This half of a clamp's split head closes a 50 mm bore, 8 bar cylinder and houses half its toggle amid weld spatter; 2,000 a year. With h up from the barrel's end, y forward and x sideways from the rod axis, it meets the barrel (four M6 bolts, 46.5 square), a 16 mm rod's 22 mm bush (28 mm flange, face at h 3.5) and 3.53 mm seal, and, above h 34 at x 0, the other half (M6 at y/h 46/179, −33/166, 51/104, 18.5/61; 6 mm dowels at 29/76, −20/181). A 34 mm shaft bush (37/128) pushes forward with 13.6 kN, a track behind the rod rearward with 13.3 kN at h 159.5; it also takes a 30 × 8 × 6.9 stop block (52/157.5, tilted 13.5°), an 8 mm release stem, a 20 mm wide sensor strip behind, G1/4 fittings, and M8 fixings at x −22.5, h 52.5 and 84.5, y −41 and 37.

Pressure and toggle forces meet in this piece, so I make the foot below h 34 whole, 64 × 88 mm, and start the split above it. No seam then crosses the air space. A 49.9 × 6 mm spigot with an O-ring groove enters the barrel, and the 22 mm bush bore runs 4.5 mm further to house the rod seal.

It is forged in 6061-T6 and milled. The die parts at the seam, with 3° of draft outward, and machining cuts the fits.

Above h 95 the half is 21 mm thick, with a 10 mm deep room for the linkage. The shaft bush presses on its seat with 13,600/(34 × 8.2) = 49 MPa. The sensor slot at the rear ends at h 145, so it doesn't weaken the wall behind the track where the roller locks at h 159.5. Only 2.5 mm of wall is left beside the track. The roller doesn't push sideways on it, but the 13.3 kN between track and shaft bush pulls along it. With the roof, the section above h 95 is 2.5 × 78 + 11 × 8 + 17 × 10 = 453 mm², so the mean stress is 13,300/453 = 29 MPa, against a yield of about 240 MPa.

CAD program (CadQuery, mm):

```python
"""Main shell."""

from math import asin, cos, radians, sin, sqrt, tan
import cadquery as cq

TIE_PITCH = 46.5
SPIGOT_D, SPIGOT_L, SPIGOT_ROOT, SPIGOT_LAND = 49.9, 6, 47.6, 2.5
GLAND_W = 2
PORT_D = 13.16
PORT_PITCH = 1.337
PORT_DEPTH = 15
PLUG_SEAT_D = 19
PLUG_RING_T = 1.5
AIR_D = 5
ROD_D = 16
ROD_COLLAR_L = 10
BUSH_D, BUSH_L, BUSH_FLANGE_D, BUSH_FLANGE_L = 22, 20, 28, 3  # ISO 2795
AIR_GAP = 0.5  # between piston and head, so that air reaches the piston's face
PACKING_W = 4.5
HEAD_H, HEAD_REAR, HEAD_NOSE, CHIN_H = 191, -48, 64, 92.5
CHEEK_X, BLOCK_X = 21, 32
REAR_R, NOSE_R, CHIN_R, EDGE_R, COVE_R = 38, 20, 18, 2.5, 2
DRAFT, FORGE_STOCK = 3, 1
FOOT_REAR, FOOT_FRONT, FOOT_H = -46, 42, 41
SPLIT_H = 34
PAD_REAR, PAD_FRONT, PAD_LOW, PAD_TOP = -41, 37, 46, 94
SHOULDER_H, SHOULDER_DROP, SHOULDER_REAR, SHOULDER_FRONT = 95, 4, -26, 22
MOUNT_ACROSS, MOUNT_ALONG, MOUNT_D, MOUNT_DEPTH = 45, 32, 8, 12
DOWEL_ROW, SIDE_MID = 68.5, -2
KEY_H, KEY_W, KEY_DEPTH = 61, 12, 4
PORT_Y, PORT_H, SPOT_D, SPOT_DEPTH = 30, 33, 20, 0.5
FRONT_PORT_X, FRONT_PORT_H, RISER_Y, RISER_D = -10, 16, 16, 6
BALL_D, BALL_PRESS, BALL_SUNK = 6, 0.08, 4.5  # shuts the drilling that joins the side port to the riser
SLOT_W, SLOT_TOP = 20, 145
NOTCH_LOW, NOTCH_KNEE = 8.5, 20
WELL_LOW, WELL_Y = 20, -23  # room for the lower switch and the leads
BAY_X, BAY_Y = 14.2, -29  # room for the back of the connector
TICK_FROM, TICK_L, TICK_W, TICK_DEPTH, TICK_STEP = 35, 6, 1, 0.4, 30
ROOM_X, GUIDE_X, ROOM_TOP, GUIDE_LOW, GUIDE_TOP = 10, 18.5, 181, 60, 173
SHELL_SCREWS = [(46, 179), (-33, 166), (51, 104), (18.5, KEY_H)]
SHELL_DOWELS, DOWEL_D, DOWEL_L = [(29, 76), (-20, 181)], 6, 16
SHAFT_Y = 37
SHAFT_H = 128
OPENING = 135
CRANK_R, LINK_L, OVER_CENTRE = 30, 37, 1.5
HUB_R = 18
CRANK_END_R = 11
BEARING_D = 34
THRUST_D, THRUST_T, THRUST_X = 38, 1.5, 9.6  # flanges of the shaft bushes
ROLLER_D = 24
CLEVIS_D = 25
STOP_T = 6.9
STOP_W = 8
STOP_L = 30
STOP_POCKET_T = 7.2
TRACK_LUG = 140
TRACK_BACK = -18
LUG_BACK = -24
TRACK_SCREW_X, TRACK_SCREW_H, TRACK_SCREW_Y = 13.5, 151, -38
STEM_D = 8
WALL = 2.5
STRIP_Y = -40.5
FLANGE_SCREW_H = 38
PLATE_SCREW_H = 15
SWITCH_Y = -32
PRESS = -0.03  # holes for pins, against the pin's size
PITCH = {3: 0.5, 4: 0.7, 5: 0.8, 6: 1, 8: 1.25, 10: 1.5}
X, Y, Z = cq.Vector(1, 0, 0), cq.Vector(0, 1, 0), cq.Vector(0, 0, 1)


def crank_pin(opening):
    return SHAFT_Y - CRANK_R * sin(radians(opening)), SHAFT_H + CRANK_R * cos(radians(opening))


BUSH_LOW = ROD_COLLAR_L - SPIGOT_L - AIR_GAP
FLANK = asin((HUB_R - CRANK_END_R) / CRANK_R)
FLANK_OUT, FLANK_UP = Y * cos(FLANK) + Z * sin(FLANK), Z * cos(FLANK) - Y * sin(FLANK)
FALL_BACK = LINK_L - sqrt(LINK_L**2 - OVER_CENTRE**2)  # of the crank, from dead centre to the lock
STOP_BACK = cq.Vector(0, *crank_pin(0)) + FLANK_OUT * (CRANK_END_R - FALL_BACK + STOP_T) - FLANK_UP * (STOP_W / 2)
TIES = [(i * TIE_PITCH / 2, j * TIE_PITCH / 2) for i in (-1, 1) for j in (-1, 1)]


def turned(corners):
    """A profile (radius, z), revolved about z."""
    return cq.Workplane("XZ").polyline(corners).close().revolve(360, (0, 0, 0), (0, 1, 0))


def bore(at, along, d, depth, drill, drill_depth, lead, point=True):
    """A hole with its lead-in chamfer and 140 degree point."""
    r, core = d / 2, drill / 2
    steps = [(0, 0), (r + lead, 0), (r, lead), (r, depth), (core, depth), (core, drill_depth)]
    steps.append((0, drill_depth + (core * tan(radians(20)) if point else 0)))
    return turned(list(dict.fromkeys(steps))).val().moved(cq.Plane(cq.Vector(at), normal=along).location)


def tapped(at, along, d, depth, pitch=None, lead=0.4):
    pitch = pitch or PITCH[d]
    return bore(at, along, d, depth, round(d - pitch + 0.01, 1), depth + round(1.6 * pitch, 1), lead)


def reamed(at, along, d, depth, lead=0.4):
    return bore(at, along, round(d, 2), depth, round(d - (0.2 if d < 13 else 0.5), 1), depth + 1, lead)


def drilled(at, along, d, depth, lead=0):
    return bore(at, along, d, depth, d, depth, lead)


def sunk(at, along, d, depth, lead=0):
    return bore(at, along, d, depth, d, depth, lead, point=False)


def port(at, along, reach, spot):
    """A G1/4 port, under a spot face (d, depth), and its air way to a depth of reach."""
    sink = spot[1]
    return [sunk(at, along, *spot), tapped(cq.Vector(at) + along * sink, along, PORT_D, PORT_DEPTH, PORT_PITCH),
            drilled(cq.Vector(at) + along * (sink + PORT_DEPTH), along, AIR_D, reach - sink - PORT_DEPTH)]


def outline(corners):
    """A flat wire through corners (u, v) or (u, v, radius)."""
    face = cq.Face.makeFromWires(cq.Wire.makePolygon([cq.Vector(c[0], c[1], 0) for c in corners], close=True))
    for u, v, radius in (c for c in corners if len(c) == 3):
        corner = min(face.Vertices(), key=lambda p: (p.Center() - cq.Vector(u, v, 0)).Length)
        face = face.fillet2D(radius, [corner])
    return face.outerWire()


def across(corners, x0, x1):
    """A side profile (y, z), extruded from x0 to x1."""
    return cq.Workplane("YZ", origin=(x0, 0, 0)).placeSketch(cq.Sketch().face(outline(corners))).extrude(x1 - x0)


def rearward(corners, y):
    """A rear profile (x, z), extruded from y out to the rear."""
    return cq.Workplane("XZ", origin=(0, y, 0)).placeSketch(cq.Sketch().face(outline(corners))).extrude(y - HEAD_REAR)


def spigot_profile(z, way):
    """Pilot for the barrel, with its O-ring groove and lead-in."""
    r, root, land = SPIGOT_D / 2, SPIGOT_ROOT / 2, SPIGOT_LAND
    steps = [(0, 0), (r, 0), (r, land), (root, land), (root, land + GLAND_W), (r, land + GLAND_W), (r, SPIGOT_L - 0.5), (r - 0.5, SPIGOT_L), (0, SPIGOT_L)]
    return [(radius, z + way * height) for radius, height in steps]


UPPER = [(HEAD_REAR, 78, 5), (PAD_FRONT + 4, 78, 5), (PAD_FRONT + 4, CHIN_H, 3), (HEAD_NOSE, CHIN_H, CHIN_R),
         (HEAD_NOSE, HEAD_H + 0.5, NOSE_R), (HEAD_REAR, HEAD_H + 0.5, REAR_R)]
NOTCH = [(FOOT_REAR, NOTCH_LOW), (PAD_REAR, NOTCH_KNEE, 10), (PAD_REAR, SPLIT_H)]
MACHINED = [(FOOT_REAR, 0), *NOTCH, (FOOT_REAR, SPLIT_H), (FOOT_REAR, FOOT_H), (PAD_REAR, PAD_LOW), (PAD_REAR, PAD_TOP),
            (HEAD_REAR - 5, PAD_TOP), (HEAD_REAR - 5, HEAD_H), (HEAD_NOSE + 5, HEAD_H), (HEAD_NOSE + 5, PAD_TOP),
            (PAD_FRONT, PAD_TOP), (PAD_FRONT, PAD_LOW), (FOOT_FRONT, FOOT_H), (FOOT_FRONT, 0)]
WELL = [(-SLOT_W / 2, WELL_LOW, 3.5), (SLOT_W / 2, WELL_LOW, 3.5), (SLOT_W / 2, PAD_LOW), (-SLOT_W / 2, PAD_LOW)]
BAY = [(BAY_X, NOTCH_LOW, 3.5), (BLOCK_X + 8, NOTCH_LOW), (BLOCK_X + 8, FOOT_H), (BAY_X, FOOT_H)]
GUIDE = [(ROLLER_D / 2 + 0.1, GUIDE_LOW, 5.5), (ROLLER_D / 2 + 0.1, GUIDE_TOP, 5.5), (LUG_BACK, GUIDE_TOP, 5.5),
         (LUG_BACK, TRACK_LUG - 2, 5.5), (TRACK_BACK, TRACK_LUG - 8, 2), (TRACK_BACK, GUIDE_LOW, 5.5)]


def slot(centre, way, length, width):
    """Corners (y, z, radius) of a slot that lies along a way; length is that of its straight sides."""
    half, aside = way * ((length + width) / 2), X.cross(way) * (width / 2)
    return [(p.y, p.z, width / 2 - 0.01) for p in (centre - half - aside, centre + half - aside, centre + half + aside, centre - half + aside)]


DOWEL_DEPTH = DOWEL_L / 2 + 0.3
STOP_POCKET = slot(STOP_BACK - FLANK_OUT * (STOP_POCKET_T / 2), FLANK_UP, STOP_W, STOP_POCKET_T)
STOP_POCKET_X = STOP_L / 2 + 0.2


def room():
    """Room for the linkage, open to the rear through the sensor slot"""
    floor, half, behind = SPLIT_H + 1, CLEVIS_D / 2 + 0.5, STRIP_Y + WALL
    front, crown = SHAFT_Y + HUB_R + 2, SHAFT_H + CRANK_R + CRANK_END_R + 2.5
    return [(HEAD_REAR - 14, floor), (half, floor, 5.5), (half, 69, 10), (26.5, 98, 13), (front, 116.5, HUB_R + 2), (front, crown, 12),
            (22, crown, 8), (half, ROOM_TOP, 6), (-half, ROOM_TOP, 5.5), (-half, SLOT_TOP + 2, 2), (behind + 0.5, SLOT_TOP + 2, 5.5),
            (behind + 0.5, SLOT_TOP - SLOT_W / 2), (HEAD_REAR - 14, SLOT_TOP - SLOT_W / 2)]


def drafted(corners, x, edge):
    """One die's share of a forging, from the parting at the seam out to x."""
    seam = outline(corners)
    end = seam.offset2D(-x * tan(radians(DRAFT)), "intersection")[0].moved(cq.Location(cq.Vector(0, 0, x)))
    half = cq.Workplane(obj=cq.Solid.makeLoft([seam, end], True)).faces(">Z").edges().fillet(edge)
    return cq.Workplane(obj=half.val().moved(cq.Plane.named("YZ").location))


def block_outline():
    low = -SPIGOT_L - 3
    return [(FOOT_REAR - 3, low, 5), (FOOT_FRONT + 3, low, 5), (FOOT_FRONT + 3, PAD_LOW - 1, 5), (PAD_FRONT + 3, PAD_LOW + 6, 5),
            (PAD_FRONT + 3, SHOULDER_H - SHOULDER_DROP, 4), (SHOULDER_FRONT, SHOULDER_H, 40), (SHOULDER_REAR, SHOULDER_H, 40),
            (PAD_REAR - 3, SHOULDER_H - SHOULDER_DROP, 4), (PAD_REAR - 3, PAD_LOW + 6, 5), (FOOT_REAR - 3, PAD_LOW - 1, 5)]


def shell_forging():
    """Upper head and mounting block as the die leaves them."""
    block = drafted(block_outline(), BLOCK_X + FORGE_STOCK, 2)
    cove = block.union(cq.Workplane("XY").box(2 * CHEEK_X, 4 * HEAD_NOSE, 2 * HEAD_H))
    cheek = cove.faces().filter(lambda f: abs(f.Center().x - CHEEK_X) < 0.01).val()
    cove = cove.newObject(cheek.innerWires()[0].Edges()).fillet(COVE_R)
    cove = cove.intersect(across([(PAD_REAR - 0.5, 85), (PAD_FRONT + 0.2, 85), (PAD_FRONT + 0.2, 100), (PAD_REAR - 0.5, 100)], CHEEK_X - 1, CHEEK_X + 3))
    return drafted(UPPER, CHEEK_X, EDGE_R).union(block).union(cove).mirror("YZ")


def shell_holes():
    """The shell's drilled holes, by the face that they are made from."""
    column, face = side * MOUNT_ACROSS / 2, side * BLOCK_X
    # seam
    holes = [reamed((0, *at), out, DOWEL_D + PRESS, DOWEL_DEPTH) for at in SHELL_DOWELS]
    holes += [tapped((0, *at), out, 6, 14) for at in SHELL_SCREWS]
    # rear and front
    for y, along in ((PAD_REAR, Y), (PAD_FRONT, Y * -1)):
        holes += [tapped((column, y, DOWEL_ROW + k * MOUNT_ALONG / 2), along, MOUNT_D, MOUNT_DEPTH) for k in (-1, 1)]
        holes.append(reamed((column, y, DOWEL_ROW), along, MOUNT_D, MOUNT_DEPTH))
    # side
    for k in (-1, 1):
        y = SIDE_MID + k * MOUNT_ACROSS / 2
        holes.append(tapped((face, y, KEY_H - k * MOUNT_ALONG / 2), X, MOUNT_D, MOUNT_DEPTH))
        holes.append(reamed((face, y, KEY_H + k * MOUNT_ALONG / 2), X, MOUNT_D, MOUNT_DEPTH))
    holes += port((face, PORT_Y, PORT_H), X, FRONT_PORT_X - face, (SPOT_D, SPOT_DEPTH))
    # rear
    holes += [tapped((column, FOOT_REAR, FLANGE_SCREW_H), Y, 4, 9, lead=0.2),
              sunk((side * TRACK_SCREW_X, HEAD_REAR, TRACK_SCREW_H), Y, 7.5, TRACK_SCREW_Y - HEAD_REAR),
              drilled((side * TRACK_SCREW_X, TRACK_SCREW_Y, TRACK_SCREW_H), Y, 4.5, LUG_BACK - TRACK_SCREW_Y + 1),
              sunk((0, FOOT_REAR, PLATE_SCREW_H), Y, 7.5, PAD_REAR - FOOT_REAR),
              tapped((0, PAD_REAR, PLATE_SCREW_H), Y, 5, 11, lead=0)]
    # front
    holes += [*port((FRONT_PORT_X, FOOT_FRONT, FRONT_PORT_H), Y * -1, FOOT_FRONT - RISER_Y, (PLUG_SEAT_D, PLUG_RING_T)),
              reamed((FRONT_PORT_X, FOOT_FRONT, PORT_H), Y * -1, BALL_D - BALL_PRESS, BALL_SUNK + 1),
              drilled((FRONT_PORT_X, FOOT_FRONT, PORT_H), Y * -1, AIR_D, FOOT_FRONT - RISER_Y)]
    # foot
    holes += [*[tapped((*at, 0), Z, 6, 19) for at in TIES],
              drilled((FRONT_PORT_X, RISER_Y, -SPIGOT_L), Z, RISER_D, SPIGOT_L + PORT_H + 1.5),
              sunk((0, 0, -SPIGOT_L), Z, ROD_D + 0.5, SPIGOT_L + SPLIT_H + 2)]
    return holes


FLANGE_SEAT = sunk((0, 0, -SPIGOT_L), Z, BUSH_FLANGE_D + 0.5, SPIGOT_L + BUSH_LOW + BUSH_FLANGE_L)
BUSH_SEAT = sunk((0, 0, BUSH_LOW + BUSH_FLANGE_L), Z, BUSH_D, BUSH_L - BUSH_FLANGE_L + PACKING_W, 0.5)
THRUST_SEAT_D, THRUST_SEAT_X = THRUST_D + 0.4, THRUST_X + THRUST_T

side = -1

out = X * side
half = shell_forging()
half = half.union(across([(FOOT_REAR, 0), (FOOT_FRONT, 0), (FOOT_FRONT, SPLIT_H), (FOOT_REAR, SPLIT_H)], 0, BLOCK_X))
half = half.intersect(across(MACHINED, -BLOCK_X, BLOCK_X))
half = half.cut(cq.Workplane("XY").box(2 * KEY_DEPTH, 2 * HEAD_NOSE, KEY_W).translate((side * BLOCK_X, 0, KEY_H)))
half = half.cut(across(room(), 0, side * ROOM_X))
half = half.cut(across(GUIDE, 0, side * GUIDE_X))
half = half.cut(across(STOP_POCKET, 0, side * STOP_POCKET_X))
half = half.cut(cq.Workplane("XY").newObject([
    sunk((side * ROOM_X, SHAFT_Y, SHAFT_H), out, THRUST_SEAT_D, THRUST_SEAT_X - ROOM_X),
    sunk((side * THRUST_SEAT_X, SHAFT_Y, SHAFT_H), out, BEARING_D, CHEEK_X - ROOM_X, 0.5),
    sunk((0, HEAD_REAR - 1, SLOT_TOP - SLOT_W / 2), Y, SLOT_W, SWITCH_Y - HEAD_REAR + 1),
    sunk((0, 0, HEAD_H), Z * -1, STEM_D, HEAD_H - ROOM_TOP + 1),
]))

# ticks that the arm's heel passes as it opens
ticks = (
    cq.Workplane("YZ", origin=(side * CHEEK_X, SHAFT_Y, SHAFT_H))
    .polarArray(TICK_FROM + TICK_L / 2, 90 + TICK_STEP, TICK_STEP, (OPENING - 1) // TICK_STEP, fill=False)
    .slot2D(TICK_L + TICK_W, TICK_W)
    .extrude(-side * TICK_DEPTH)
)
half = half.cut(ticks)

half = half.union(turned(spigot_profile(0, -1)))
half = half.cut(rearward(WELL, WELL_Y))
half = half.cut(rearward(BAY, BAY_Y))
half = half.cut(cq.Workplane("XY").newObject([FLANGE_SEAT, BUSH_SEAT]))
half = half.cut(cq.Workplane("XY").newObject(shell_holes()))

result = half
```
